Behind each side cover of a tracked robot, mud collects round the inner wheels. The cover has windows for washing it out, and each window needs a removable closure.

- Window: 60 mm wide, 100 mm high, in 1.5 mm steel sheet.
- Fixing points for M6 screws, from the window's centre (toward the stern, up): (−41, 48), (53, 48), (41, −48) and (−53, −48) mm.
- Air and water must pass; stones larger than about 3 mm must not.
- The moving track and shocks are outside it, so it should lie flat on the cover.
- Thrown grit, rain, pressure washing.
- Two windows a side, the same on left and right; 160 a year. One item should fit all of them.

A flat plate is enough here: it only has to bridge a 60 mm window and stop stones. It is 1.5 mm DC01, cut by laser in one go with no bends, and powder-coated.

The outline is a parallelogram, 122 mm wide and 124 mm high, skewed 8 mm each way at top and bottom. It laps the window by 12 mm above and below and by more at the sides, and takes in all four screws with 7 mm holes.

Five slots, 64 × 3 mm and tilted 40°, let water through; their width sets the largest stone that passes. At 14 mm vertical pitch, about 7.7 mm of metal stays between them. All the slots fall inside the window, so none is blocked by the cover.

Slots and holes repeat when the plate is turned half round, so it can't be fitted upside down. Seen from outside, the screws on the robot's right mirror those on its left; the plate is flat, so it is turned over there, and one plate serves every window.

The part in build123d (millimetres):

```python
"""Vent plate."""

from functools import cache
from build123d import *

CLEAR = {5: 5.5, 6: 7, 8: 9}  # clearance holes by thread; M6 is coarse, for the welded hull
SKIN = 1.5
LOUVRE_W = 122
LOUVRE_H = 124
LOUVRE_SKEW = 8
LOUVRE_SCREWS = ((-41, 48), (53, 48), (41, -48), (-53, -48))  # from the window's centre: toward the stern, up; the upper two screws go into tapped posts behind the cover


def outline(points):
    """A polygon; a third figure rounds that corner."""
    with BuildSketch() as sketch:
        with BuildLine():
            Polyline(*[p[:2] for p in points], close=True)
        make_face()
        for x, y, radius in (p for p in points if len(p) == 3):
            fillet(sketch.vertices().sort_by_distance((x, y, 0))[0], radius)
    return sketch.sketch


@cache
def make_vent_plate():
    with BuildPart() as plate:
        with BuildSketch():
            add(outline([(a * LOUVRE_W / 2 + b * LOUVRE_SKEW, b * LOUVRE_H / 2, 3) for a, b in ((-1, -1), (1, -1), (1, 1), (-1, 1))]))
            with GridLocations(0, 14, 1, 5):
                SlotOverall(64, 3, rotation=40, mode=Mode.SUBTRACT)
            with Locations(*LOUVRE_SCREWS):
                Circle(CLEAR[6] / 2, mode=Mode.SUBTRACT)
        extrude(amount=SKIN)
    return plate.part


result = make_vent_plate()
```
